On top of a jack's lifting screw sits the piece that carries the vehicle's platform. The datum is the screw's shoulder, 40 mm in diameter with two 8.1 mm slots across its edge; an M30 x 2 stub rises 41 mm from it, and the platform rests level with the stub's end, held by four M16 bolts on an 82 mm circle with nuts underneath. At the lowest working position a fixed boss, 65 mm in diameter with a 45 mm bore, is 1 mm below the shoulder, and this piece must meet it if the jack overruns. It takes 24 kN downward and must not unscrew under vibration. Dust and splashes reach it. The maker builds 300 jacks a year, with one in each.

The piece has to spread 24 kN from an 82 mm bolt circle into a 40 mm shoulder, and leave space for nuts below. That makes it a disc on a hub, turned from a sawn disc of C45.

The hub is 50 mm in diameter and 24 mm long. An M16 nut is about 15 mm high, so it clears the fixed boss at the lowest position, and with the bolt centred in its hole the nut's corners, at most 27.7 mm across, stay at least 2.1 mm off the hub. The hub's end seats on the screw's shoulder and also forms the lower stop.

The disc is 120 x 17 mm. If all the load acts at the bolts, 16 mm outside the hub, the bending stress at the hub is 24,000 x 16 / (π x 50 x 17² / 6) = 51 MPa. The 17 mm holes keep 10.5 mm of steel to the rim.

The M30 x 2 thread runs right through. Two cross holes in the hub take M6 set screws against loosening. The steel is left bare, so it must be kept oiled against splashes.

The model, in CadQuery:

```python
"""Top plate."""

import math
import cadquery as cq

EDGE_BREAK = 0.4
SET_SCREW = 6
STUB_D = 30
HUB_D = 50
HUB_L = 24
PLATE_D = 120
PLATE_T = 17
STUB_L = HUB_L + PLATE_T
PLATE_CIRCLE = 82
PLATE_HOLE = 17
HUB_LOCK_Z = 13
HUB_LOCK_TURN = -55

HUB_CHAMFER = 0.5
HUB_FILLET = 1
PLATE_CHAMFER = 0.8
PLATE_SINK, HUB_LOCK_SINK = PLATE_HOLE + 1, SET_SCREW + 1
CLEARANCE = 1


def radial(r, z, turn):
    """A plane at radius r and height z whose normal points outward, at the angle turn."""
    x, y = math.cos(math.radians(turn)), math.sin(math.radians(turn))
    return cq.Plane(origin=(r * x, r * y, z), xDir=(0, 0, 1), normal=(x, y, 0))


plate = (
    cq.Workplane("XZ")
    .moveTo(STUB_D / 2, 0)
    .lineTo(HUB_D / 2 - HUB_CHAMFER, 0)
    .lineTo(HUB_D / 2, HUB_CHAMFER)
    .lineTo(HUB_D / 2, HUB_L - HUB_FILLET)
    .tangentArcPoint((HUB_D / 2 + HUB_FILLET, HUB_L), relative=False)
    .lineTo(PLATE_D / 2 - PLATE_CHAMFER, HUB_L)
    .lineTo(PLATE_D / 2, HUB_L + PLATE_CHAMFER)
    .lineTo(PLATE_D / 2, STUB_L - PLATE_CHAMFER)
    .lineTo(PLATE_D / 2 - PLATE_CHAMFER, STUB_L)
    .lineTo(STUB_D / 2 + EDGE_BREAK, STUB_L)
    .lineTo(STUB_D / 2, STUB_L - EDGE_BREAK)
    .close()
    .revolve(360, (0, 0, 0), (0, 1, 0))
)

# Plate holes, countersunk at both mouths
for z, normal in ((HUB_L, (0, 0, -1)), (STUB_L, (0, 0, 1))):
    plate = (
        plate.copyWorkplane(cq.Workplane(cq.Plane((0, 0, z), (1, 0, 0), normal)))
        .polarArray(PLATE_CIRCLE / 2, 0, 360, 4)
        .cskHole(PLATE_HOLE, PLATE_SINK, 90, depth=PLATE_T)
    )

# Set screw holes through the hub; the 90 degree sinks start clear of its round side
for turn in (HUB_LOCK_TURN, HUB_LOCK_TURN + 180):
    plate = (
        plate.copyWorkplane(cq.Workplane(radial(HUB_D / 2 + CLEARANCE, HUB_LOCK_Z, turn)))
        .pushPoints([(0, 0)])
        .cskHole(SET_SCREW, HUB_LOCK_SINK + 2 * CLEARANCE, 90, depth=HUB_D / 2 + CLEARANCE)
    )

result = plate
```
